This is the foot of a hand-cranked table coffee grinder: it stands on the kitchen table and carries the case. Datum: the centre of its top face.
- Four round posts, 16 mm across, stand on it at ±43 mm both ways. Each has a pilot hole 2.5 mm across and 23 mm deep in its lower end.
- A drawer 69.2 mm wide slides on the top face between the posts and out at the front. The posts' side-to-side spacing must not change with humidity.
- A hand presses the grinder down with up to 200 N while the other turns a crank with up to 5 N·m.
- Nothing underneath may scratch the table.
- Stay inside the 123 mm square of the lid above.
- Visible, dry kitchen use; 20,000 a year.

Beech, routed from a planed blank, then stained and lacquered. The grain runs from side to side, because wood hardly moves along its grain and the drawer's opening must keep its width. From front to back the posts will shift a little with humidity.

The board is 114 mm wide and 10 mm thick. The posts reach 51 mm from the centre, and the flat top still extends about half a millimetre past them inside the moulded edge. The sides are slightly hollow, with 9 mm corner rounds.

Each post takes a 3.5 × 30 countersunk wood screw from below, through a 4 mm hole. It enters the post by 20 mm, short of the pilot's end. The countersink is 7.6 mm wide for a 7 mm head, which sinks the head 0.3 mm clear of the table. The holes lie over 13 mm from the edge, more than three screw diameters, so the wood shouldn't split.

CAD program (CadQuery, mm):

```python
"""Base board, right way up; z = 0 at the underside, so the brief's datum is at z = 10."""

from math import sqrt
import cadquery as cq

BOARD_T = 10
EDGE_R, EDGE_STEP, UNDER_R = 5, 1.5, 2  # edge moulding
CORNER_R = 9
BASE_W, BASE_HOLLOW_R = 114, 520
POST_AT = 43
CASE_SCREW_HOLE = 4
SINK_D = 7.6


def board_outline(width, hollow_r):
    """Round corners joined by one hollow a side."""
    corner = width / 2 - CORNER_R
    reach = hollow_r + CORNER_R
    rise = sqrt(reach**2 - corner**2)
    # where a hollow touches a round corner
    x = corner - CORNER_R * corner / reach
    y = corner + CORNER_R * rise / reach
    # middle of a hollow, middle of a round corner
    mid = corner + rise - hollow_r
    tip = corner + CORNER_R / sqrt(2)
    return (
        cq.Workplane("XY")
        .moveTo(x, y)
        .threePointArc((0, mid), (-x, y))
        .threePointArc((-tip, tip), (-y, x))
        .threePointArc((-mid, 0), (-y, -x))
        .threePointArc((-tip, -tip), (-x, -y))
        .threePointArc((0, -mid), (x, -y))
        .threePointArc((tip, -tip), (y, -x))
        .threePointArc((mid, 0), (y, x))
        .threePointArc((tip, tip), (x, y))
        .close()
    )


def moulded_board(outline):
    return (
        outline.extrude(BOARD_T - EDGE_STEP)
        .faces(">Z").edges().fillet(EDGE_R)
        .faces("<Z").edges().fillet(UNDER_R)
        .faces(">Z").wires().toPending().extrude(EDGE_STEP)
    )


board = (
    moulded_board(board_outline(BASE_W, BASE_HOLLOW_R))
    .faces("<Z").workplane(origin=(0, 0, 0))
    .rarray(2 * POST_AT, 2 * POST_AT, 2, 2)
    .cskHole(CASE_SCREW_HOLE, SINK_D, 90)
)

result = board
```
